An inertial sensor hangs below an equipment deck on soft bushes, so that rotor vibration does not reach it. Four posts carry it, at (±26, ±39.5) mm from the deck's centre.

- The deck has a 4 mm core between two 0.2 mm skins.
- Stacked below the lower skin on each post are a gel bush, the sensor's 3 mm flange and a second gel bush.
- Each bush has a 5 mm bore. It is 5.5 mm thick when free and must be held at 5 mm, however hard the screw is tightened.
- A 9 mm washer, 0.8 mm thick, and an M2.5 x 8 screw close the stack from below.
- The sensor weighs 75 g. A 9 g landing puts 1.7 N on each post.
- The post must not pull out of the deck.
- Six aircraft a year need 24 posts.

The post's length sets the squeeze on the bushes. Two bushes at 5 mm and the 3 mm flange make 13 mm, so the post stands 13 mm out from the skin. The washer then seats on the post's end, and further tightening cannot crush the gel.

Its diameter is 5 mm, to fit the bushes' bore. An M2.5 thread in the end leaves a wall of 1.25 mm, enough for 1.7 N. The hole is 9 mm deep, and the screw reaches 7.2 mm into it past the washer.

Inside the deck the post widens to a foot 9 mm across and 4 mm thick, the depth of the core. The foot is shut in between the skins and bonded to them, so it cannot pull through the smaller hole in the skin. The end has a 0.3 mm chamfer to lead the bushes on. A stepped round part like this is turned from PA6 rod.

CAD program (OpenSCAD, mm):

```openscad
// Inertial post, drawn upside down: z = 0 is the foot's face against the upper skin,
// and the tapped end, which hangs lowest in the aircraft, points up.

$fn = 96;

LEAD_IN = 0.3;
SKIN = 0.2;
CORE = 4;
POST_HOLE = 9;
INERTIAL_FOOT_D = 9;
IMU_FLANGE = 3;
GEL_T = 5;
GEL_BORE = 5;
IMU_POST_L = 2 * GEL_T + IMU_FLANGE;
IMU_SCREW = 2.5;
eps = 0.01;

// Its foot fills the core and is shut in between the two skins, bonded to both.
module footed_post(d, foot, length, tap) {
    top = CORE + SKIN + length;
    hole = length > POST_HOLE ? POST_HOLE : top + eps;
    difference() {
        rotate_extrude()
            polygon([
                [0, 0],
                [foot / 2, 0],
                [foot / 2, CORE],
                [d / 2, CORE],
                [d / 2, top - LEAD_IN],
                [d / 2 - LEAD_IN, top],
                [0, top]
            ]);
        translate([0, 0, top - hole])
            cylinder(d = tap, h = hole + eps);
    }
}

footed_post(GEL_BORE, INERTIAL_FOOT_D, IMU_POST_L, IMU_SCREW);
```
